- This screw works a wire clamp in a terminal block. It turns on the spot, standing on a copper bar, and lifts a steel yoke threaded M5 x 0.8.
- Heights are from the bar's top, in mm. The yoke's thread is 3.15 tall; its underside travels from 0 to 7.1.
- The screw sits in a plastic tower. The bore narrows to 4.55 between 11.0 and 11.5, then opens as a cone to 6.55 at 13.0 and stays at least that wide up to the mouth at 27.2.
- The plastic at the narrowing can stretch once, at assembly, to let a 5 mm thread through. After that the screw must not drop out, even when it has left the yoke.
- A flat blade, 1.0 x 5.5, tightens it from above with up to 4 N m, which gives 4 kN on the bar.
- Dry indoor air; 2,000,000 a year.

The yoke's roof tops out at 7.1 + 3.15 = 10.25 mm, so the thread runs to 10.8 mm. Above it a plain 4.3 mm neck turns freely in the 4.55 mm narrowing. The 5 mm thread below can't fall back through, which keeps the screw in its tower.

The thread's root, 4.0 mm across, carries the full torque: 4 N m gives about 315 MPa of shear, too much for soft steel. The screw is therefore made of 23MnB4, hardened and tempered, then zinc plated. Cold heading forms the head from wire with hardly any waste, and thread and neck are rolled.

The head is 6.1 mm across: wide enough for the 5.5 mm blade, yet clear of the 6.55 mm bore. Its slot is 1.2 mm wide and 1.5 mm deep.

At the bottom, a plain 3.9 mm tip finds the yoke's thread. Its flat end spreads 4 kN over 11.9 mm² of copper, 335 MPa, so it may bed in slightly.

CAD program (FreeCAD, mm):

```python
"""Screw."""

import FreeCAD as App
import Part
from FreeCAD import Vector

THREAD_D = 5
NECK_D = 4.3  # runs in the tower's narrowing
SHANK_L, THREAD_L, TIP_D, TIP_L, TIP_CONE = 13, 10.8, 3.9, 0.8, 0.5  # the plain tip finds the yoke's thread
HEAD_D, HEAD_H, HEAD_EDGE, SLOT_W, SLOT_DEPTH = 6.1, 3.3, 0.2, 1.2, 1.5


def screw_profile(thread_d, neck_d):
    """Half section from the tip up."""
    head, neck, top, edge = HEAD_D / 2, neck_d / 2, SHANK_L + HEAD_H, HEAD_EDGE
    step = [(thread_d / 2, THREAD_L), (neck, THREAD_L)] if thread_d > neck_d else []
    return [(0, 0), (TIP_D / 2, 0), (TIP_D / 2, TIP_L), (thread_d / 2, TIP_L + TIP_CONE), *step, (neck, SHANK_L - edge),
            (neck + edge, SHANK_L), (head - edge, SHANK_L), (head, SHANK_L + edge), (head, top - edge), (head - edge, top), (0, top)]


points = [Vector(x, 0, z) for x, z in screw_profile(THREAD_D, NECK_D)]
profile = Part.Face(Part.makePolygon(points + points[:1]))
screw = profile.revolve(Vector(0, 0, 0), Vector(0, 0, 1), 360)

slot = Part.makeBox(2 * HEAD_D, SLOT_W, 2 * SLOT_DEPTH,
                    Vector(-HEAD_D, -SLOT_W / 2, SHANK_L + HEAD_H - SLOT_DEPTH))

result = screw.cut(slot)
Part.show(result)
```
